A robot's upper arm is a casting on one side. This part supports its two joints on the other side.

Origin on the shoulder axis, z towards the elbow axis at (0, 230), x forward. Bearings: 25 × 37 × 7 at the shoulder, up to 1.3 kN, and 20 × 32 × 7 at the elbow, up to 0.8 kN. Both are fixed on their shafts and must float endways here. The casting offers a flat land with M4 threads at (−35, 73.5), (−15, 65.5), (18, 65.5) and 4 mm dowels at (−52, 84), (8, 65.5).

A 40 mm square motor centred at (−39, 116) reaches 2 mm past the land's plane. Another at (4, 96.6) ends 10 mm short of it, and its leads must come out. A dog-leg cover, held by four M3 screws at (−46, 81), (34, 64), (12, 122), (−13, 179), leaves 54.9 mm radius round the shoulder axis and 20.4 round the elbow's. The part also holds a bracket by M3 screws at (−8, 131), (3, 131), a cable clip by an M4 screw at (13.75, 75) and an earth tag by another at (−32, 45). 1,000 a year.

Both loads lie in the plane of the part, so a flat plate carries them. In the shoulder seat they give 1,300 N / (37 × 6 mm) = 6 MPa. The most strained place is beside the window, where webs of 7 mm and 10 to 17 mm are left. The elbow's 800 N, acting across the plate 138 mm above the notch's foot, bends the two together with 800 × 138 × 28.5 / 40,400 mm⁴ = 78 MPa, and the shear, which bends each web by itself, brings that to about 130 MPa. Aluminium 6061 stands this only in the T6 temper, which yields at 240 MPa. The plate is laser cut from 6 mm 6061-T6, which is light and gives M3 threads two diameters of depth for the cover.

A laser edge is too rough for a bearing, and the two axes must be parallel. Both seats are therefore bored afterwards in one set-up. They run straight through without a shoulder, so the bearings can float.

The outline stays inside the cover. At the elbow that leaves 3.8 mm of metal round the seat. A notch from z 92 to 139 clears the rear motor by about 3 mm. A 26 mm square window lets the other motor's leads out.

The dowel holes are reamed to 4.03 mm, so the plate slides over pins pressed into the casting. Further threads hold a bracket, a cable clip and an earth tag.

CAD program (CadQuery, mm):

```python
"""Side plate, between y = -48 and the casting's land at y = -42."""

import math
import cadquery as cq


def corners(*points):
    """The outline of a polygon (u, v, corner radius)."""
    circles = []
    for k, (u, v, r) in enumerate(points):
        here = cq.Vector(u, v)
        back, ahead = ((cq.Vector(*p[:2]) - here).normalized() for p in (points[k - 1], points[(k + 1) % len(points)]))
        turn = ahead.cross(back).z
        centre = here + (back + ahead) * (r / abs(turn))
        circles.append((centre.x, centre.y, math.copysign(r, turn)))
    return circles


def grid(us, vs):
    return [(u, v) for u in us for v in vs]


def pitch_radius(teeth):
    return teeth * BELT_PITCH / math.tau


def centres(driver, driven, belt):
    """The centre distance at which a stage's belt is taut."""
    free = BELT_PITCH * (belt - (driver + driven) / 2)
    return (free + math.sqrt(free ** 2 - 8 * (pitch_radius(driven) - pitch_radius(driver)) ** 2)) / 4


def clip_rise(bundle):
    """How far a P-clip holds the middle of a bundle off its seat."""
    return bundle / 2 + CLIP_BAND


def clip_screw(bundle):
    """How far a P-clip's screw lies beside the middle of its bundle."""
    return clip_rise(bundle) + 4.5


def leg(slant, other):
    return math.sqrt(slant ** 2 - other ** 2)


UPPER_ARM = 230
AXIS = [(0, 0)]
LEAD_IN = 0.5
PIN_PLAY = 0.03
CLEARANCE = {2.5: 2.9, 3: 3.4, 4: 4.5, 5: 5.5, 8: 9}
BELT_PITCH = 3
STAGE = {"J3": (24, 30, 116)}
BEARING = {"6804": (20, 32, 7, 23.8), "6805": (25, 37, 7, 28.8)}
SIDE_INNER = -42
SIDE_PLATE = 6
J3_AXIS = [(0, UPPER_ARM)]
BRIDGE_SCREWS, BRIDGE_DOWELS = [(-35, 73.5), (-15, 65.5), (18, 65.5)], [(-52, 84), (8, 65.5)]
ARM_COVER = [(0, 0, 57), (122.5, 150, -100), (0, UPPER_ARM, 22.5), (-44.5, 168, -22), (-52, 131, 15)]
ARM_COVER_SCREWS = [(-46, 81), (34, 64), (12, 122), (-13, 179)]
J3_MOTOR = (4, UPPER_ARM - leg(centres(*STAGE["J3"]), 4))
LIP_SCREWS = grid((-8, 3), (131,))
SIDE_INSET = 2.7
SIDE = [(u, v, r - SIDE_INSET) for u, v, r in ARM_COVER[:4]] + [(-40, 141, 2)] + corners(
    (-40, 139, 1), (-16, 139, 4), (-16, 92, 4), (-60.5, 92, 4), (-54, 0, 1))[1:-1]
CLIP_BAND = 1
WIDE_BUNDLE = 16.5
BOND = [(-32, 45)]  # earth tag, on bare metal
CLIP = (0, 75)
CLIP_SCREW = [(CLIP[0] + clip_screw(WIDE_BUNDLE), CLIP[1])]


def arcs(circles):
    """Start, middle and end of each arc of an outline."""
    normals = []
    for (u0, v0, r0), (u1, v1, r1) in zip(circles, circles[1:] + circles[:1]):
        normals.append(math.atan2(v1 - v0, u1 - u0) - math.acos((r0 - r1) / math.hypot(u1 - u0, v1 - v0)))
    found = []
    for k, (u, v, r) in enumerate(circles):
        start = normals[k - 1]
        sweep = (normals[k] - start) % math.tau - (r < 0) * math.tau
        found.append([(u + r * math.cos(start + f * sweep), v + r * math.sin(start + f * sweep)) for f in (0, 0.5, 1)])
    return found


inner = cq.Workplane("XZ", origin=(0, SIDE_INNER, 0))

first, *others = arcs(SIDE)
outline = inner.moveTo(*first[0]).threePointArc(*first[1:])
for start, middle, end in others:
    outline = outline.lineTo(*start).threePointArc(middle, end)
sheet = outline.close().extrude(SIDE_PLATE)

# bearing bores, each with a lead-in
sheet = (
    sheet
    .pushPoints(AXIS).circle(BEARING["6805"][1] / 2).cutThruAll()
    .pushPoints(J3_AXIS).circle(BEARING["6804"][1] / 2).cutThruAll()
    .faces(">Y").edges("%CIRCLE").filter(lambda e: e.IsClosed()).chamfer(LEAD_IN)
)

# window for the J3 motor
window = (
    inner.center(J3_MOTOR[0], J3_MOTOR[1] - 1)
    .rect(26, 26).extrude(SIDE_PLATE)
    .edges("|Y").fillet(5)
)
sheet = sheet.cut(window)

# screws and dowels
sheet = (
    sheet
    .pushPoints(BRIDGE_SCREWS).circle(CLEARANCE[4] / 2).cutThruAll()
    .pushPoints(ARM_COVER_SCREWS + LIP_SCREWS).circle(3 / 2).cutThruAll()
    .pushPoints(BRIDGE_DOWELS).circle((4 + PIN_PLAY) / 2).cutThruAll()
    .pushPoints(CLIP_SCREW + BOND).circle(4 / 2).cutThruAll()
)

result = sheet
```
